- Keeps hose water and mud (IP66) out of a joint in a small servo's case.
- Two joints alike in each servo, so 100,000 a year.
- The case is 30 × 65 mm outside, with corners of 2.8 mm radius.
- Groove: 0.6 mm deep when the joint is closed. Its outer wall lies 0.6 mm inside the outline with corners of 2.2 mm radius, its inner wall 1.8 mm inside.
- The inner wall is missing at the corners. There, 2.7 mm screw holes stand 3 mm in from both sides, and the seal must pass outside them.
- In one of the joints it also presses on a rubber grommet, across a 6.3 mm wide notch.
- It is laid in by hand, with silicone grease.

With no inner wall at the corners, a cut length of cord would wander over the screw holes. I mould a closed loop to shape instead, in NBR.

The cord is round, 0.8 mm thick. In a 0.6 mm groove it is squeezed by 25%. Its section is 0.50 mm² in a groove of 1.2 × 0.6 = 0.72 mm², so the rubber has room to spread and the case can close face to face.

The loop's centre line is 27.9 × 62.9 mm with corners of 1.75 mm radius. That puts the cord 0.05 mm from the outer wall, which guides it, and leaves it outside the screw holes.

The mould parts at the middle of the cord. The flash then lies on the sides of the loop, and the top and bottom, which do the sealing, stay clean.

The part in FreeCAD (millimetres):

```python
"""Case seal."""

import FreeCAD as App
import Part
from FreeCAD import Vector

LENGTH, WIDTH, CORNER_R = 65, 30, 2.8
SEAL_CORD = 0.8
SEAL_LAND = 0.6
FIT = 0.05  # gap between the cord and the groove's outer wall


def outline(inset=0):
    """Width, length and corner radius of the case's outline, so far inside it."""
    return WIDTH - 2 * inset, LENGTH - 2 * inset, max(CORNER_R - inset, 1)


SEAL_PATH = outline(SEAL_LAND + FIT + SEAL_CORD / 2)

width, length, radius = SEAL_PATH
x, y = width / 2, length / 2
cx, cy = x - radius, y - radius  # corner centres
up = Vector(0, 0, 1)

plan = Part.Wire([
    Part.makeLine(Vector(x, -cy, 0), Vector(x, cy, 0)),
    Part.makeCircle(radius, Vector(cx, cy, 0), up, 0, 90),
    Part.makeLine(Vector(cx, y, 0), Vector(-cx, y, 0)),
    Part.makeCircle(radius, Vector(-cx, cy, 0), up, 90, 180),
    Part.makeLine(Vector(-x, cy, 0), Vector(-x, -cy, 0)),
    Part.makeCircle(radius, Vector(-cx, -cy, 0), up, 180, 270),
    Part.makeLine(Vector(-cx, -y, 0), Vector(cx, -y, 0)),
    Part.makeCircle(radius, Vector(cx, -cy, 0), up, 270, 360),
])
cord = Part.Wire([Part.makeCircle(SEAL_CORD / 2, Vector(x, -cy, 0), Vector(0, 1, 0))])
seal = plan.makePipeShell([cord], True, False)

result = seal
Part.show(result)
```
